- Floor of the drum under a 40 kg push-along tower. It ties four legs together and carries the electrics.
- Datum: centre of the underside; 0° points right.
- Leg posts, 50 mm wide, at 45, 135, 225 and 315°, inner faces 296 mm out. Each of two may bring 196 N upward, 147 mm outside its post's inner face.
- Upright ribs, 4 mm thick, run on the same diagonals. Each has two tabs 24 mm long, centred 150 and 255 mm out, to end flush with the underside.
- A round wall of 296 mm inside radius surrounds the floor.
- Four equipment trays hang below at 0, 90, 180 and 270°, centred 200 mm out; M4 screws on 140 (tangential) × 102 mm. Their units, up to 248 × 84 mm, pass up through the floor.
- Central hatch: screws 78 mm out are driven through it. Its cover has four M4 screws 126 mm out, at 0, 90, 180 and 270°.
- Eight M4 screws pass upward 283 mm out, 20° either side of each tray, each through an upright steel tube, 8 mm outside and 5 mm inside, that is welded to the floor.
- 400 a year.

The posts, ribs and wall are welded to this floor, so it is S235, laser-cut as one 4 mm disc of 296 mm radius. Short flats on the diagonals let the posts lie against a straight edge.

Four windows of 256 × 86 mm let the units through, with 1 mm to spare on each long side of the widest. The 228 mm hatch leaves a 43 mm band between itself and the windows, which holds the cover's screws. Between neighbouring windows at least 47 mm of plate remains under each rib.

The rib slots are 0.25 mm larger than the tabs, so the ribs place themselves before welding. Four millimetres gives an M4 thread 5.7 turns, so the trays and the hatch cover need no nuts. The eight outer holes are 5 mm, clear for their M4 screws. Threads are drilled and tapped in a jig after cutting.

The model, in build123d:

```python
"""Chassis plate."""

import math
from build123d import *

DIAGONALS = (225, 315, 45, 135)  # leg posts and ribs: front left, front right, rear right, rear left
FACES = (270, 0, 90, 180)  # trays: front, right, rear, left
LEG_R = 304
SKIRT_R = 298
SKIRT_T = 2
RIM_SCREW_R = 283
RIM_SCREW_ANGLE = 20
RIM_POST_D = 8
RIM_POST_WALL = 1.5
FLOOR_R = SKIRT_R - SKIRT_T
FLOOR_T = 4
HATCH_D = 228
PANEL_SCREW_R = 126
BAY_R, BAY, BAY_CORNER = 200, (256, 86), 8  # a window between each two ribs, closed from below by a tray that carries the electrics
TRAY_HOLES = (140, 102)
THICK_T = 8  # leg posts
POST_R = LEG_R - THICK_T
POST_W = 50
RIB_TABS = (150, 255)
RIB_TAB_L = 24
SLOT_PLAY = 0.25


def grid(a, b):
    return [(i * a / 2, j * b / 2) for i in (-1, 1) for j in (-1, 1)]


def polar(r, angle):
    return r * math.cos(math.radians(angle)), r * math.sin(math.radians(angle))


BAYS = [Rot(0, 0, a - 90) * Pos(0, BAY_R) for a in FACES]  # control, right ballast, mains, left ballast
TRAY_SCREWS = [tuple((bay * Pos(*at)).position)[:2] for bay in BAYS for at in grid(*TRAY_HOLES)]
PANEL_SCREWS = [polar(PANEL_SCREW_R, a) for a in FACES]
FLOOR_M4 = TRAY_SCREWS + PANEL_SCREWS
RIM_ANGLES = [a + side * RIM_SCREW_ANGLE for a in FACES for side in (-1, 1)]  # two for each tray
RIM_SCREWS = [polar(RIM_SCREW_R, a) for a in RIM_ANGLES]
RIM_BORE = RIM_POST_D - 2 * RIM_POST_WALL

with BuildPart() as plate:
    with BuildSketch():
        Circle(FLOOR_R)
        for a in DIAGONALS[:2]:
            Rectangle(2 * POST_R, POST_W - 2 * SKIRT_T, rotation=a)  # flats for the posts
        Circle(HATCH_D / 2, mode=Mode.SUBTRACT)
        with Locations(*BAYS):
            RectangleRounded(*BAY, BAY_CORNER, mode=Mode.SUBTRACT)
        for r in RIB_TABS:
            with PolarLocations(r, 4, 45):
                Rectangle(RIB_TAB_L + SLOT_PLAY, FLOOR_T + SLOT_PLAY, mode=Mode.SUBTRACT)
    extrude(amount=FLOOR_T)
    for spots, d in ((FLOOR_M4, 4), (RIM_SCREWS, RIM_BORE)):
        with Locations(*spots):
            Hole(d / 2)

result = plate.part
```
